Nylon cords pull on the ends of a threaded shoulder rod to bend and twist a dummy trunk. This piece joins cord to rod.

- Sits on an M12 rod, clamped between two M12 nuts, 18 mm across flats and 20.8 across corners.
- Offers one place to hitch a cord in front of the rod and one behind it, both clear of the nuts.
- The cord is 1.4 mm nylon line, tied in a loop. It must touch neither thread nor sharp edges.
- Worst pull: 58 N on the front hitch, 39° away from straight ahead, so that 36 N of it acts along the rod.
- No lasting bend after repeated tests.
- Dry room. Two a year.

Smooth round wire is the kindest thing to hitch nylon on, so this is one length of 3 mm wire bent into a flat link. It passes round the rod with an inside radius of 6.3 mm and runs out to an eye on each side. The front eye reaches 43 mm from the rod's centre and the rear one 17 mm, on the wire's middle line. Even the short one leaves nearly 5 mm between wire and nut corner for the cord.

The pull along the rod decides the material. 36 N, 34 mm out from the nut's flat, bends two wires with 1.2 N m, or about 230 MPa. Mild steel would be at its yield; stainless spring wire is far below its own.

No bend is tighter than 4.5 mm inside, one and a half times the wire. The two ends meet with a 1 mm gap at the rod, where the nuts cover and clamp them, so no weld is needed.

The model, in CadQuery:

```python
"""Cord eye. A link that sits round the shoulder rod, with a long eye forward along x and a short one behind; its ends meet between the nuts."""

import math
import cadquery as cq

EYE_WIRE, EYE_R, EYE_KNEE, EYE_WRAP, EYE_GAP = 3, 7.8, 6, 29, 8  # degrees round the rod, and between the wire's ends
EYE_FRONT, EYE_REAR = 30, 4


def sin(degrees):
    return math.sin(math.radians(degrees))


def cos(degrees):
    return math.cos(math.radians(degrees))


def walk(steps, start=(0, 0), heading=0):
    """The wire of a run of (straight, turn to the left, radius)."""
    x, y = start
    path = cq.Workplane("XY").moveTo(x, y)
    for straight, turn, radius in steps:
        if straight:
            x, y = x + straight * cos(heading), y + straight * sin(heading)
            path = path.lineTo(x, y)
        if turn:
            r = math.copysign(radius, turn)
            cx, cy = x - r * sin(heading), y + r * cos(heading)
            middle, end = [(cx + r * sin(heading + f * turn), cy - r * cos(heading + f * turn)) for f in (0.5, 1)]
            path = path.threePointArc(middle, end)
            heading += turn
            x, y = end
    return path.wire()


EYE_TIP_R = round((EYE_R + EYE_KNEE) * cos(EYE_WRAP) - EYE_KNEE, 2)
EYE_RUN = ([(0, EYE_WRAP - EYE_GAP / 2, EYE_R), (0, -EYE_WRAP, EYE_KNEE), (EYE_FRONT, 180, EYE_TIP_R), (EYE_FRONT, -EYE_WRAP, EYE_KNEE), (0, 2 * EYE_WRAP, EYE_R),
            (0, -EYE_WRAP, EYE_KNEE), (EYE_REAR, 180, EYE_TIP_R), (EYE_REAR, -EYE_WRAP, EYE_KNEE), (0, EYE_WRAP - EYE_GAP / 2, EYE_R)],
           (EYE_R * sin(EYE_GAP / 2), -EYE_R * cos(EYE_GAP / 2)), EYE_GAP / 2)

steps, start, heading = EYE_RUN
path = walk(steps, start, heading)
result = (
    cq.Workplane(cq.Plane(origin=(*start, 0), xDir=(0, 0, 1), normal=(cos(heading), sin(heading), 0)))
    .circle(EYE_WIRE / 2)
    .sweep(path, transition="transformed")
)
```
